This part fixes a quadcopter's arm to the upright side wall of its body. The arm is level and leaves the wall at 45 degrees. Two arms on each aircraft lean to the left and two to the right. The datum is the point where the arm's axis meets the wall.

- Arm: a tube 35 mm across, its inner end 20.5 mm out along the axis. A level 3 mm cross pin, 37.6 mm long, goes through it at 40.5 mm.
- Wall: M4 threads 24 mm above and below the axis, 30 mm along the wall towards the lean and 20 mm the other way. Two 3 mm dowels stand 24.5 mm above and below, 8 mm away from the lean.
- Cables pass through a wall slot, 30 x 26 mm, centred on the datum.
- Load: 85 N upward, 475 mm out along the arm.
- Outdoors; 800 a year.

At the wall the load makes 85 N x 0.475 m = 40 N m. I mill the root from 6061 as a slanted sleeve on a 4 mm flange.

The sleeve is 39 mm across. The tube is bonded 40 mm deep in a 35.1 mm bore, which leaves 1.95 mm of wall. At the cross pin the moment is 37 N m and the section modulus 2,000 mm³, so the stress is about 18 MPa. The pin's hole is level, where bending hardly stresses the sleeve. Behind the tube the bore narrows to 32 mm, which gives the tube a shoulder and the cables a way through.

The flange is 72 x 58 mm and spreads to the screws; dowel holes of 3.03 mm set the angle. A 3 mm fillet joins it to the sleeve.

The part is the same above and below its middle plane. Turned over, it leans the other way, so one shape serves all four corners.

The model, in CadQuery:

```python
"""Arm root."""

import math
import cadquery as cq

LEAD = 0.5  # lead-in of the tube's bore
GLUE = 0.1  # play of a bonded seat, on the diameter
PIN_PLAY = 0.03
CLEAR = {2.5: 2.9, 3: 3.4, 4: 4.5}
TUBE_D = 35
SLEEVE_D = 39
SOCKET_D = TUBE_D + GLUE
BODY_W = 176
WALL_X = BODY_W / 2
ROOT_R = WALL_X * math.sqrt(2)
ROOT_END, ROOT_DEPTH, ROOT_BORE = 185, 40, 32
FLANGE_T, ROOT_FILLET = 4, 3
FLANGE = [(29, 12), (24, 29), (-34, 29), (-43, 10)]
ROOT_ROW = 24
ROOT_SCREWS = [(y, z) for y in (20, -30) for z in (-ROOT_ROW, ROOT_ROW)]
ROOT_DOWELS = [(8, -24.5), (8, 24.5)]
DOWEL_D = 3
CROSS_PIN_D = 3
CROSS_PIN_IN = (20, 4.5)
JOINT_R = 300
SOCKET_WEB = 16


def rounded(corners, radius):
    return cq.Sketch().polygon([*corners, corners[0]]).vertices().fillet(radius)


def facing(along, way):
    """A workplane at that distance along the arm, whose z points that way."""
    origin = (along / math.sqrt(2), -along / math.sqrt(2), 0)
    return cq.Workplane(cq.Plane(origin=origin, xDir=(0, 0, 1), normal=way))


INNER_TUBE = (ROOT_END - ROOT_DEPTH, JOINT_R - SOCKET_WEB)
CROSS_PINS = (INNER_TUBE[0] + CROSS_PIN_IN[0], INNER_TUBE[1] - CROSS_PIN_IN[1])

length = ROOT_END - ROOT_R
mouth = facing(length, (1, -1, 0))
flange_top = cq.Workplane("YZ", origin=(FLANGE_T, 0, 0))

sleeve = facing(length, (1, -1, 0)).circle(SLEEVE_D / 2).extrude(-(length + SLEEVE_D))
behind = cq.Workplane("YZ", origin=(1, 0, 0)).rect(200, 200).extrude(-100)
flange = (
    cq.Workplane("YZ")
    .placeSketch(rounded([*FLANGE, *[(y, -z) for y, z in reversed(FLANGE)]], 4))
    .extrude(FLANGE_T)
)
cross_pin = (
    facing(CROSS_PINS[0] - ROOT_R, (1, 1, 0))
    .circle((CROSS_PIN_D + PIN_PLAY) / 2)
    .extrude((SLEEVE_D + 1) / 2, both=True)
)

root = (
    sleeve.cut(behind)
    .union(flange)
    .edges("%ELLIPSE")
    .fillet(ROOT_FILLET)
    .copyWorkplane(mouth)
    .pushPoints([(0, 0)])
    .cskHole(SOCKET_D, SOCKET_D + 2 * LEAD, 90, ROOT_DEPTH)
    .copyWorkplane(mouth)
    .pushPoints([(0, 0)])
    .hole(ROOT_BORE, length + SLEEVE_D)
    .copyWorkplane(flange_top)
    .pushPoints(ROOT_SCREWS)
    .hole(CLEAR[4], FLANGE_T)
    .copyWorkplane(flange_top)
    .pushPoints(ROOT_DOWELS)
    .hole(DOWEL_D + PIN_PLAY, FLANGE_T)
    .cut(cross_pin)
)

result = root
```
